Closing the front of a stepper motor, this bracket centres the rotor in the stator and the motor in its gearhead; positions count rearward from the joint face. The gearhead has a 73 mm H7 bore, 6 mm deep, and four M6 threads in its corners, on a 104 mm circle; a 30 x 7 mm lip seal lies from 4 mm ahead of the face to 3 mm behind it, and a 32 x 9 mm bearing from 5 to 14 mm; the stator starts at 15 mm, with a 52 mm bore, an 85 mm notched square outline, windings whose insulation stands out 9 mm and fills an octagon 73.2 mm across flats round a 54.6 mm bore, and four M4 tie screws at (36.5, 21) mm and every 90°. The rotor starts at 17.5 mm; its air gap is only 0.1 mm, its thrust 55 N, and gear grease must stay out; 3,000 a year, within a 90 mm square.

With an air gap of 0.1 mm, the bearing must follow the stator's bore, not its outside. A 51.97 mm register therefore enters that bore by 1.5 mm, and it is turned in the same holding as the bearing's seat.

A380 is die cast, since 3,000 a year repay the die and the casting brings its screw holes and pockets with it. Only the pilot, the stepped bore, the register and the faces are turned. The die parts at the flange's front face, and the outer walls lean 1.5°.

The winding room is 9.6 mm deep, which clears the windings' insulation by 0.6 mm and leaves a web of about 3 mm to the front pocket. The bearing's bore is 32.03 mm, to leave room for retaining compound against the thrust. A groove in the 72.98 mm pilot holds an O-ring against grease. The tie screws' heads sink 4.3 mm, just below the joint face.

The model, in FreeCAD:

```python
"""Front bracket. Z = 0 is the joint face and Z points to the gearhead, so places behind the face are negative."""

import FreeCAD as App
import Part
from FreeCAD import Vector
from math import cos, hypot, radians, sin, tan

FRAME, MOTOR_FRAME = 90, 85
BOLT_CIRCLE = 104                       # the M6 screws into the gearhead
LEAD_IN = 0.5
CLEAR = {3: 3.4, 4: 4.5, 5: 5.5, 6: 6.6}
CAP_HEAD = {3: (5.5, 2.5), 4: (7, 3), 5: (8.5, 4), 6: (10, 5)}      # ISO 4762: head and key
FLANGE_T, NECK_L, BODY_L, GEAR_FLANGE_T = 15, 15, 45, 10
X_NECK = -FLANGE_T
X_BODY = X_NECK - NECK_L
X_GEAR_FLANGE = X_BODY - BODY_L
X_JOINT = X_GEAR_FLANGE - GEAR_FLANGE_T
PILOT_D, PILOT_L = 73, 5                # H7/g6 between motor and gear
CORD_GROOVE_DEPTH = 1.2
CORD_GROOVE_W = 2
MOTOR_FLANGE_T = 10
MOTOR_FLANGE_R = 6
FRONT_L = 15
MOTOR_FLAT, NOTCH_SLOPE, NOTCH_R, EDGE_R = 52, 13, 4, 3
DRAFT, CORE_DRAFT, DIE_STOCK, DIE_FILLET, FLANGE_EDGE_R, FOOT_EDGE_R = 1.5, 2, 0.5, 1, 0.6, 1.5
BORE_STOCK = 1.3                        # on the diameter, at a core's tip
X_STACK_FRONT = X_JOINT - FRONT_L
TIE_AT = (36.5, 21)
TIE_SINK = 4.3
COVER_AT = (36.5, -21)
COVER_WALL = 2.5
COIL_ROOM = 37
COIL_ROOM_R = 6
FRONT_ROOM_L = 9.6
REGISTER_L, REGISTER_BORE, BOSS_D = 1.5, 46.5, 38                   # the register enters the stator's bore
REGISTER_RELIEF = 0.5                   # its root and the tool's radius lie so far ahead of the stator's face
PILOT_BORE, FRONT_WEB_AT, WEB_BORE = 66, -2.5, 27
CORNER_POCKET_CIRCLE, CORNER_POCKET_W, CORNER_POCKET_L, CORNER_POCKET_DEPTH = 86, 6, 11, 6.5
POLES = 8
BORE = 52
MOTOR_BEARING = (15, 32, 9)
MOTOR_SEAL = (15, 30, 7)
BONDED_SEAT_D = MOTOR_BEARING[1] + 0.03 # the front bearing is bonded in, the rear one slides
X_FRONT_BEARING = X_STACK_FRONT + 1
X_MOTOR_SEAL = X_JOINT + PILOT_L - 1 - MOTOR_SEAL[2]


def drawn(length, angle=DRAFT):
    """How far a drafted wall moves over length."""
    return length * tan(radians(angle))


def polar(radius, angle):
    return radius * cos(radians(angle)), radius * sin(radians(angle))


def spun(point, angle):
    c, s = polar(1, angle)
    return (point[0] * c - point[1] * s, point[0] * s + point[1] * c, *point[2:])


def four(point):
    return [spun(point, angle) for angle in range(0, 360, 90)]


def ring_of(diameter, count, start=0):
    return [polar(diameter / 2, start + 360 * k / count) for k in range(count)]


def chamfered(outline):
    """A turned outline with its chamfers cut: (diameter, z) only."""
    points = []
    for k, (d, z, *edge) in enumerate(outline):
        if not edge:
            points.append((d, z))
            continue
        for other in (outline[k - 1], outline[(k + 1) % len(outline)]):
            share = edge[0] / hypot((other[0] - d) / 2, other[1] - z)
            points.append((d + (other[0] - d) * share, z + (other[1] - z) * share))
    return points


def rounded(corners, z=0):
    """A closed wire through corners (x, y) or (x, y, radius)."""
    points = [Vector(c[0], c[1], z) for c in corners]
    bends = []
    for k, corner in enumerate(corners):
        p = points[k]
        if len(corner) == 2:
            bends.append((p,))
            continue
        radius = corner[2]
        back = (points[k - 1] - p).normalize()
        ahead = (points[(k + 1) % len(points)] - p).normalize()
        half = back.getAngle(ahead) / 2
        inward = (back + ahead).normalize()
        reach = radius / tan(half)
        bends.append((p + back * reach, p + inward * (radius / sin(half) - radius), p + ahead * reach))
    edges = []
    for k, bend in enumerate(bends):
        edges.append(Part.LineSegment(bends[k - 1][-1], bend[0]).toShape())
        if len(bend) == 3:
            edges.append(Part.Arc(*bend).toShape())
    return Part.Wire(edges)


def revolved(corners):
    """A body turned about Z from the corners of its half section: (r, z) or (r, z, radius)."""
    section = Part.Face(rounded(corners)).rotated(Vector(0, 0, 0), Vector(1, 0, 0), 90)
    return section.revolve(Vector(0, 0, 0), Vector(0, 0, 1), 360)


def turned_body(outline):
    return revolved([(d / 2, z) for d, z in chamfered(outline)])


def band(inner, outer, z0, z1):
    return turned_body([(inner, z0), (outer, z0), (outer, z1), (inner, z1)])


def notched(width, flat, slope, notch_r, edge_r, grow=0):
    """Corners of a square with a notch for a screw head at each corner, grown all round by grow."""
    half, lean = width / 2 + grow, tan(radians(slope))
    side = flat / 2 + grow / cos(radians(slope)) - grow * lean
    root = (side + half * lean) / (1 + lean)
    quarter = [(half, side, edge_r + grow), (root, root, notch_r - grow), (side, half, edge_r + grow)]
    return [spun(corner, angle) for angle in range(0, 360, 90) for corner in quarter]


def motor_outline(grow=0):
    return notched(MOTOR_FRAME, MOTOR_FLAT, NOTCH_SLOPE, NOTCH_R, EDGE_R, grow)


def octagon(apothem, *radius):
    return [(*point, *radius) for point in ring_of(2 * apothem / cos(radians(180 / POLES)), POLES, 180 / POLES)]


def slot(length, width, z):
    """A closed wire round a slot along X."""
    r, c = width / 2, (length - width) / 2
    return Part.Wire([
        Part.LineSegment(Vector(-c, -r, z), Vector(c, -r, z)).toShape(),
        Part.Arc(Vector(c, -r, z), Vector(c + r, 0, z), Vector(c, r, z)).toShape(),
        Part.LineSegment(Vector(c, r, z), Vector(-c, r, z)).toShape(),
        Part.Arc(Vector(-c, r, z), Vector(-c - r, 0, z), Vector(-c, -r, z)).toShape(),
    ])


def edges_at(part, z, within=1e-4):
    return [e for e in part.Edges
            if all(abs(p.z - z) < within for p in [e.CenterOfMass] + [v.Point for v in e.Vertexes])]


CORNER_HOLES = ring_of(BOLT_CIRCLE, 4, 45)
TIE_HOLES, COVER_HOLES = four(TIE_AT), four(COVER_AT)


def cone(d, z0, z1, angle=CORE_DRAFT, edge=()):
    """A boss or core that measures d at z0, its free end, and grows toward z1; edge: (radius,) at the free end."""
    return revolved([(0, z0), (d / 2, z0, *edge), (d / 2 + drawn(abs(z1 - z0), angle), z1), (0, z1)])


def cones(points, d, z0, z1, angle=CORE_DRAFT):
    return [cone(d, z0, z1, angle).translated(Vector(x, y, 0)) for x, y in points]


def ring_core(inner, outer, mouth, floor):
    """An annular pocket that measures inner to outer at its mouth, with rounded roots."""
    lean = 2 * drawn(abs(mouth - floor), CORE_DRAFT)
    return revolved([(inner / 2, mouth), (outer / 2, mouth), ((outer - lean) / 2, floor, DIE_FILLET), ((inner + lean) / 2, floor, DIE_FILLET)])


def coil_room(mouth, floor, register_tip):
    """The core that leaves room for the end turns, round the register."""
    lean = drawn(abs(floor - mouth))
    room = Part.makeLoft([rounded(octagon(COIL_ROOM, COIL_ROOM_R), mouth),
                          rounded(octagon(COIL_ROOM - lean, COIL_ROOM_R - lean), floor)], True, True)
    room = room.cut(cone(BORE + 2 * DIE_STOCK, register_tip, floor, DRAFT))
    return room.makeFillet(DIE_FILLET, edges_at(room, floor))


FRONT_SEAT_AT = X_FRONT_BEARING + MOTOR_BEARING[2] - X_JOINT
FRONT_SEAL_AT = X_MOTOR_SEAL - X_JOINT
PILOT_GROOVE = (PILOT_D - 2 * CORD_GROOVE_DEPTH, 1.5, 1.5 + CORD_GROOVE_W)
FRONT_PILOT = [(PILOT_D - 0.02, 0), (PILOT_D - 0.02, PILOT_L, LEAD_IN)]
FRONT_SEAL_BORE = [(MOTOR_SEAL[1], PILOT_L, LEAD_IN), (MOTOR_SEAL[1], FRONT_SEAL_AT), (WEB_BORE, FRONT_SEAL_AT)]
FRONT_BEARING_BORE = [(WEB_BORE, FRONT_SEAT_AT), (BONDED_SEAT_D, FRONT_SEAT_AT), (BONDED_SEAT_D, -FRONT_L, LEAD_IN)]
REGISTER_D, LEDGE_D = BORE - 0.03, BORE + 4
FRONT_REGISTER = [(REGISTER_D, -FRONT_L - REGISTER_L, 0.3), (REGISTER_D, REGISTER_RELIEF - FRONT_L), (LEDGE_D, REGISTER_RELIEF - FRONT_L)]


def front_bracket_casting():
    """The die parts at the flange's front face."""
    face, foot, tip, nose = DIE_STOCK, -FRONT_L - DIE_STOCK, -FRONT_L - REGISTER_L - DIE_STOCK, PILOT_L + DIE_STOCK
    floor = FRONT_ROOM_L - FRONT_L

    half, lean = FRAME / 2, drawn(MOTOR_FLANGE_T + face)
    flange = Part.makeLoft([rounded(four((half, half, MOTOR_FLANGE_R)), face),
                            rounded(four((half - lean, half - lean, MOTOR_FLANGE_R - lean)), -MOTOR_FLANGE_T)], True, True)
    flange = flange.makeFillet(FLANGE_EDGE_R, edges_at(flange, -MOTOR_FLANGE_T))

    body = Part.makeLoft([rounded(motor_outline(drawn(FRONT_L - MOTOR_FLANGE_T)), -MOTOR_FLANGE_T),
                          rounded(motor_outline(-drawn(DIE_STOCK)), foot)], True, True)
    body = body.makeFillet(FOOT_EDGE_R, edges_at(body, foot))

    casting = flange.fuse(body).removeSplitter()
    casting = casting.cut(coil_room(foot, floor, tip))
    casting = casting.fuse(cone(BORE + 2 * DIE_STOCK, tip, foot, DRAFT)).removeSplitter()

    # the register's bore and the pocket round the bearing boss share one wall
    lean = drawn(floor - tip, CORE_DRAFT)
    casting = casting.cut(revolved([
        (0, tip), (REGISTER_BORE / 2, tip), (REGISTER_BORE / 2 - lean, floor, DIE_FILLET),
        (BOSS_D / 2 + drawn(floor + FRONT_L, CORE_DRAFT), floor, DIE_FILLET), (BOSS_D / 2, -FRONT_L), (0, -FRONT_L)]))

    casting = casting.fuse(cone(PILOT_D + 2 * DIE_STOCK, nose, face)).removeSplitter()
    for core in (
        ring_core(BOSS_D - 1, PILOT_BORE, nose, FRONT_WEB_AT),
        cone(MOTOR_BEARING[1] - BORE_STOCK, FRONT_SEAT_AT - DIE_STOCK, -FRONT_L, edge=(DIE_FILLET,)),
        cone(MOTOR_SEAL[1] - BORE_STOCK, FRONT_SEAL_AT + DIE_STOCK, nose, edge=(DIE_FILLET,)),
        cone(WEB_BORE - 1, FRONT_SEAT_AT - DIE_STOCK, nose),
    ):
        casting = casting.cut(core)

    casting = casting.cut(cones(CORNER_HOLES, CLEAR[6], -MOTOR_FLANGE_T, face) + cones(TIE_HOLES, CLEAR[4], foot, face))
    casting = casting.cut(cones(TIE_HOLES + COVER_HOLES, CAP_HEAD[4][0] + 0.5, -TIE_SINK, face))
    casting = casting.cut(cones(COVER_HOLES, CLEAR[3] + 0.2, -TIE_SINK - COVER_WALL, foot))

    lean = 2 * drawn(CORNER_POCKET_DEPTH + face, 2 * CORE_DRAFT)
    pocket = Part.makeLoft([slot(CORNER_POCKET_L, CORNER_POCKET_W, face),
                            slot(CORNER_POCKET_L - lean, CORNER_POCKET_W - lean, -CORNER_POCKET_DEPTH)], True, True)
    pocket = pocket.makeFillet(DIE_FILLET, edges_at(pocket, -CORNER_POCKET_DEPTH))
    pocket = pocket.translated(Vector(0, -CORNER_POCKET_CIRCLE / 2, 0))
    return casting.cut([pocket.rotated(Vector(0, 0, 0), Vector(0, 0, 1), angle) for angle in range(45, 360, 90)])


turned = [(2 * FRAME, 0), *FRONT_PILOT, *FRONT_SEAL_BORE, *FRONT_BEARING_BORE, (BOSS_D + 2, -FRONT_L),
          (BOSS_D + 2, -FRONT_L - REGISTER_L), *FRONT_REGISTER, (LEDGE_D, -FRONT_L), (2 * FRAME, -FRONT_L)]
bracket = front_bracket_casting().common(turned_body(turned))
bracket = bracket.cut(band(PILOT_GROOVE[0], PILOT_D + 1, *PILOT_GROOVE[1:]))

result = bracket
Part.show(result)
```
